Design the end wall through which a hot water tank is heated, filled and drained. x runs from the tank's middle, z from the floor.

- It stands on the tank's bottom at z = 97, between side walls 1,150 mm apart, and ends under the rim's cover strip at z = 933.
- Three heater sockets, 70 mm outside, pass through at z = 350, x = -460, -125 and 210.
- Seven pipes, 60 mm outside, pass through at x = -460 (z = 137, 568, 781), x = -125 (z = 137, 568) and x = 210 (z = 137, 568). The pipe at 781 is the overflow.
- A stiffening bar, 6 mm thick, crosses the outside at z = 483.
- Water at 95 °C presses with up to 6.5 kPa at the bottom.
- It must be watertight for years in hot water. Four a year.

Hot water and a watertight weld to the rest of the vessel call for stainless steel, here 304. The wall is a flat sheet of 1,150 x 836 mm, laser-cut with all ten openings in one go.

The stiffening bar allows a thin sheet. It leaves 386 mm of free height below it. Taking the full 6.5 kPa over that strip, with its edges held, gives 0.0065 x 386² / (2 x 4²) = 30 MPa in 4 mm sheet, which is low.

The seven pipe holes are 60.5 mm and the three heater holes 70.5 mm, half a millimetre over the outside of what passes through, and each joint is closed by a weld all round. Holes of 60 and 70 mm would leave no play, and a pipe or socket a tenth of a millimetre over size wouldn't enter. The weld easily closes the 0.25 mm that the play leaves all round. The nearest holes to the bar end 52 mm above it and 95 mm below it, so there is room to weld both. Nothing is bent, and the edges stay square to meet bottom and sides.

The part in CadQuery (millimetres):

```python
"""Hot port wall, drawn flat: x runs from the tank's middle, and y is the height from the floor, the brief's z."""

import cadquery as cq

FLOOR_T = 3
TANK_W = {"Wide": 1400, "Narrow": 800}
TANK_BAYS = {"Wide": 4, "Narrow": 2}
TANK_TOP = 935
POST = 60
SILL_H = 80
RIM = (120, 60)  # width, height
VESSEL_T = 4
GROWTH = (1, 8)  # room at each side and each end of a vessel, which grows 0.7 and 5.7 there at 95 C
COPING_T = 2
PAD_T = 10
SILL_TOP = FLOOR_T + PAD_T + SILL_H
RIM_TOP = TANK_TOP - COPING_T
VESSEL_W = {kind: width - 2 * (RIM[0] + GROWTH[0]) for kind, width in TANK_W.items()}
PORT_IN = 240  # from the tank's front
PORT_Z = (137, 350, 568, 781)
PORT_D = 60
HEATER_SOCKET = (70, 57)  # outside, bore
PORT_PLAY = 0.5  # on the diameter of each hole, closed by the weld
WATER_PORTS = {"drain": (0, 0), "fill": (0, 2), "overflow": (0, 3)}  # bay, level
HEATER_PORTS = {f"heater {n}": (n, 1) for n in range(3)}
HOT_PORTS = WATER_PORTS | HEATER_PORTS | {"suction": (1, 0), "return": (1, 2), "level": (2, 0), "dry run": (2, 2)}


def plate(width, v0, v1, t, *holes):
    """A flat piece about its middle plane. holes: (diameter, places)."""
    part = cq.Workplane("XY").center(0, (v0 + v1) / 2).box(width, v1 - v0, t)
    top = cq.Workplane("XY", origin=(0, 0, t / 2))
    for d, spots in holes:
        part = part.copyWorkplane(top).pushPoints(spots).hole(d)
    return part


WALL_Z = (SILL_TOP + VESSEL_T, RIM_TOP)


def bay(kind):
    return (TANK_W[kind] - POST) / TANK_BAYS[kind]


def ports(kind, heated=False):
    listed = HOT_PORTS if heated else WATER_PORTS
    return {use: (PORT_IN - TANK_W[kind] / 2 + n * bay(kind), PORT_Z[level]) for use, (n, level) in listed.items()}


def bath_width(kind):
    return VESSEL_W[kind] - 2 * VESSEL_T


kind = "Wide"
holes = ports(kind, heated=True)

bores = [((HEATER_SOCKET[0] if use in HEATER_PORTS else PORT_D) + PORT_PLAY, [holes[use]]) for use in holes]

result = plate(bath_width(kind), *WALL_Z, VESSEL_T, *bores)
```
